- Spreads water from a small pump evenly over the mop cloth of a cleaning robot.
- Datum: the robot's centre on the floor; x to its left, y to its tail, z up.
- Above: the flat underside of the PC-ABS chassis at z 11.5. Water arrives through a 2 mm hole at x 124, y 92. Two 2.1 mm locating holes lie at x ±100, y 98.
- Below: a floating mop plate whose top rises to z 8.5. It has 9 mm holes at x ±22, ±66 and ±110, y 92, through which the drops must fall.
- Room in plan: x ±128.5, y 83 to 101.5, and within 160 mm of the datum.
- The joint to the chassis stays watertight for three years without service.
- Clean tap water, pumped in pulses; 60,000 a year.

Only 3 mm lies between the chassis and the raised mop plate, too little for a closed pipe with useful bore. So the bar is an open trough, and the chassis's floor is its lid. It is moulded in PC-ABS like the chassis, so the two weld together without a gasket.

The trough is 4 mm wide and 1.6 mm deep, with 1.6 mm walls and a 1.2 mm floor. That makes the bar 2.8 mm high from its underside to its rim and leaves 0.2 mm over the plate, less the film of the weld.

With a flat rim, the bar couldn't be relied on to stay watertight, because an ultrasonic weld between two flat faces melts in patches. So the rim carries a pointed ridge, 0.4 mm high and 0.5 mm wide at its foot, all round the trough along the middle of the 1.6 mm walls. The ridge melts to a film of about 0.11 / 1.6 = 0.07 mm, which still leaves 0.13 mm over the plate.

Six 0.6 mm holes stand over the plate's openings. Together they measure 6 × 0.28 = 1.7 mm², against 6.4 mm² for the trough. The water therefore loses little pressure on its way along, and the far holes get nearly as much as the near ones.

Two 2 mm pegs on small lugs place the bar for welding. They stand beside the trough, so their holes in the chassis cannot leak.

CAD program (CadQuery, mm):

```python
"""Drip bar."""

import math
import cadquery as cq

WALL = 2
THICK = 2.5
FLOOR_Z = 11.5
FLOOR_TOP = FLOOR_Z + THICK
NOZZLE, DRIP_HOLES_X, DRIP_HOLE, DRIP_PEG = (124, 92), (22, 66, 110), 0.6, (100, 98)  # the narrow holes share each pulse of the pump evenly
MOP_Z = 4
MOP_RISE = 2.5


def both(*points):
    """Each point, and its twin on the other side."""
    return [(side * p[0], *p[1:]) for p in points for side in (1, -1)]


DRIP_HOLES = both(*((x, NOZZLE[1]) for x in DRIP_HOLES_X))
MOP_TOP = MOP_Z + WALL


def level(z):
    return cq.Workplane("XY", origin=(0, 0, z))


def bar(width, z):
    """The outline of a bar between the two nozzles, at height z."""
    return level(z).center(0, NOZZLE[1]).slot2D(2 * NOZZLE[0] + width, width)


foot = MOP_TOP + MOP_RISE + 0.2

# the chassis's floor closes its channel
lugs = (
    level(foot)
    .pushPoints(both((DRIP_PEG[0], DRIP_PEG[1] - 1)))
    .rect(6, 8)
    .extrude(FLOOR_Z - foot)
    .edges("|Z")
    .fillet(1)
)
gallery = bar(7.2, foot).extrude(FLOOR_Z - foot).union(lugs)
gallery = gallery.cut(bar(4, foot + 1.2).extrude(FLOOR_Z - foot - 1.2))

# this ridge melts against the chassis and seals the trough
ridge = bar(6.1, FLOOR_Z).extrude(0.4, taper=30).cut(bar(5.1, FLOOR_Z).extrude(0.4, taper=-30))
gallery = gallery.union(ridge)

gallery = gallery.cut(level(foot).pushPoints(DRIP_HOLES).circle(DRIP_HOLE / 2).extrude(1.2))

pegs = level(FLOOR_Z).pushPoints(both(DRIP_PEG)).circle(1).extrude(FLOOR_TOP - FLOOR_Z)
gallery = gallery.union(pegs).faces(">Z").edges().chamfer(0.3)

result = gallery
```
